Users turn and push this knob to set doses on a laboratory pump. It sits on a rotary encoder with a push switch.

Heights are from the panel's steel face, along the encoder's axis:
- Shaft: 6 mm, flatted to 4.5 mm across over its last 7.5 mm, ending at 10.5 mm.
- Threaded bush: 7 mm, up to 3.5 mm. Its nut, 10 mm across flats, reaches 2.5 mm.
- Two films on the panel, 0.48 mm together, with a 13 mm hole round the nut.
- Nearest key: its edge is 14.9 mm from the axis, and fingers need room between.

Turning takes 15 N mm at each click, endlessly. Pushing takes 5 N over 0.5 mm, and the knob must not touch anything on the way. It must come off for repair, show its position, and stand wiping with ethanol. 2,000 a year.

At 17 mm across, the knob needs only 15 / 8.5 = 1.8 N at the rim for a click, and leaves about 6 mm to the nearest key. It is injection-moulded in ABS: the loads are small and the tool is too. The ethanol wipe should be tested with the screw tightened.

The inside is hollow, with a 1.6 mm wall at the rim and a 1.7 mm roof, so these two cool evenly. The shaft's end meets the roof, which takes the push directly. The hub starts 3.3 mm above the rim. With the rim 1.2 mm off the panel, the hub still clears the encoder's bush by 0.5 mm when pushed, and the rim clears the films by 0.2 mm.

The bore has a flat to carry the turning. A lug from hub to wall gives an M3 set screw almost 7 mm of thread, so the knob can be removed. The lug is 6 mm wide, nearly four times the wall; moulded solid, it would cool last, sink the surface and perhaps leave voids in the thread. A 2.5 mm side pin in the tool must therefore form the hole for tapping, which leaves 1.8 mm on either side. Above the pin 3.55 mm remain, so the first mouldings should be checked for a sink mark in the top. A groove 1 mm wide in the top is the pointer.

The model, in CadQuery:

```python
"""Knob. z = 0 is its rim, 1.2 mm above the panel's steel face."""

import math
import cadquery as cq

DRAFT, DEEP_DRAFT = 1, 0.6
KNOB_D = 17
KNOB_H = 11
KNOB_FLAT, KNOB_SCREW_Z = 1.5, 6.2  # the flat and the set screw are both on the -Y side


def turned(*outline):
    """A round piece from its outline of (diameter, z)."""
    points = [(d / 2, z) for d, z in outline]
    return cq.Workplane("XZ").polyline(points).close().revolve(360, (0, 0), (0, 1))


def knob_room():
    top = KNOB_H - 1.7
    room = turned((0, 0), (KNOB_D - 3.2, 0), (KNOB_D - 3.8, top), (0, top))
    boss = turned((0, 3.3), (8.8, 3.3), (9.1, top), (0, top))
    lug = (  # lug for the set screw
        cq.Workplane("XY", origin=(0, 0, 3.3))
        .center(0, -KNOB_D / 2)
        .rect(6, KNOB_D)
        .extrude(KNOB_H, taper=-DRAFT)
    )
    # takes the encoder's 6 mm shaft, flatted to 4.5
    r, flat = 3.13, KNOB_FLAT + 0.13
    x = math.sqrt(r**2 - flat**2)
    shaft = (
        cq.Workplane("XY")
        .moveTo(x, -flat)
        .threePointArc((0, r), (-x, -flat))
        .close()
        .extrude(top, taper=DEEP_DRAFT)
    )
    return room.cut(boss).cut(lug).union(shaft)


tapped = True

knob = (
    turned((0, 0), (KNOB_D, 0), (KNOB_D - 0.6, KNOB_H), (0, KNOB_H))
    .faces(">Z")
    .edges()
    .chamfer(0.6)
    .cut(knob_room())
)
pointer = cq.Workplane("XY", origin=(KNOB_D / 2, 0, KNOB_H - 0.4)).box(
    7, 1, 0.4, centered=(True, True, False)
)
knob = knob.cut(pointer)
if tapped:
    screw = cq.Workplane("XZ").center(0, KNOB_SCREW_Z).circle(1.5).extrude(KNOB_D)
    knob = knob.cut(screw)

result = knob
```
